Background: a detachable instrument module docks backwards onto its light source. This panel closes the module's rear and carries its connector. Positions are from the centre line and up from the bench.

1. Fix to three M4 threads in the rear edge of the base, at -130, -20 and 110 mm, 28 mm up.
2. Fit between the side covers, 396 mm apart at their rims, and from the covers' lower edge at 8 mm to the top cover's underside at 328 mm.
3. Offer M3 threads to the top cover's tabs at ±110 mm, 317 mm up.
4. Hold a connector at -70 mm, 180 mm up: body 32 x 7 mm, screws 48 mm apart, about 20 N when mating.
5. Pass a beam 18 mm wide at 126 mm, 178 mm up, and give a 44 mm foam ring round it a flat seat.
6. Clear, at both sides, hooks and 13 mm pins from 170.7 mm outwards, 88 to 170 mm up, and 13 mm pads at 188 mm, 235 mm up.
7. Be earthed through its fixings. Quantity: 1,000 a year.

Everything this panel meets lies in one plane, so a flat laser-cut sheet does the job without a fold. I choose 2 mm DC01 steel: it is cheap, takes pressed-in clinch nuts, and stays stiff under the connector's 20 N. Powder coat protects it, masked where the fixing screws make the earth contact.

The sheet is 394 mm wide and runs from 8 to 327.5 mm, which leaves 0.5 mm under the top cover. Two 4.2 mm holes take the clinch nuts for the cover's tabs.

The docking parts stand close to the edges, so their openings run out through the sides as notches. The large ones start at 168 mm and span 86 to 172 mm; the pads get notches 16 mm high, 1.5 mm clear above and below. The hooks, pins and pads therefore never touch the sheet.

The connector's window is 37 x 12 mm. The 20 mm beam hole leaves 1 mm round the beam and a flat ring 12 mm wide for the foam.

CAD program (CadQuery, mm):

```python
"""Module rear panel."""

import cadquery as cq

CLEAR = {2: 2.4, 3: 3.4, 4: 4.5}
CLINCH_HOLE = 4.2
SKIRT = 8
WALL = 3
MODULE_TOP = 331
TOP_TABS = (-110, 110)
TAB_HOLE = 14
BASE_HALF = 197
PANEL_T = 2
PANEL_SCREWS = [(x, 28) for x in (-130, -20, 110)]
CONNECTOR_AT = (-70, 180)
CONNECTOR_SCREWS = [(-24, 0), (24, 0)]
FOCAL = 180
SLIT_X = 72
MIDDLE_Z = 120
STAGE = 30
OFFSET = 25
BEAM_X = SLIT_X + 0.3 * FOCAL
STAGE_Z = (MIDDLE_Z - STAGE, MIDDLE_Z + STAGE)
EXIT_Z = STAGE_Z[1] + OFFSET
BEAM_Z = EXIT_Z + 3
PAD_Z = 235


def oblong(x0, x1, y0, y1, r):
    """A plate of the panel's thickness with rounded corners."""
    return (
        cq.Workplane("XY")
        .center((x0 + x1) / 2, (y0 + y1) / 2)
        .rect(x1 - x0, y1 - y0)
        .extrude(PANEL_T)
        .edges("|Z")
        .fillet(r)
    )


def panel(top, docks):
    """An end panel: x across, y up, z forward."""
    sheet = oblong(-BASE_HALF, BASE_HALF, SKIRT, top - WALL - 0.5, 2)
    if docks:  # openings for the hooks, the pins, the pads and the connector
        for x in (-BASE_HALF, BASE_HALF):
            sheet = sheet.cut(oblong(x - 29, x + 29, 86, 172, 3))
            sheet = sheet.cut(oblong(x - 17, x + 17, PAD_Z - 8, PAD_Z + 8, 3))
        sheet = sheet.cut(oblong(-18.5, 18.5, -6, 6, 1).translate((*CONNECTOR_AT, 0)))
        sheet = (
            sheet.faces(">Z")
            .workplane(origin=(*CONNECTOR_AT, 0))
            .pushPoints(CONNECTOR_SCREWS)
            .hole(CLEAR[3])
        )
    return (
        sheet.faces(">Z")
        .workplane(origin=(0, 0, 0))
        .pushPoints(PANEL_SCREWS)
        .hole(CLEAR[4])
        .pushPoints([(x, top - TAB_HOLE) for x in TOP_TABS])
        .hole(CLINCH_HOLE)
    )


result = (
    panel(MODULE_TOP, True)
    .faces(">Z")
    .workplane(origin=(BEAM_X, BEAM_Z, 0))
    .hole(20)
)
```
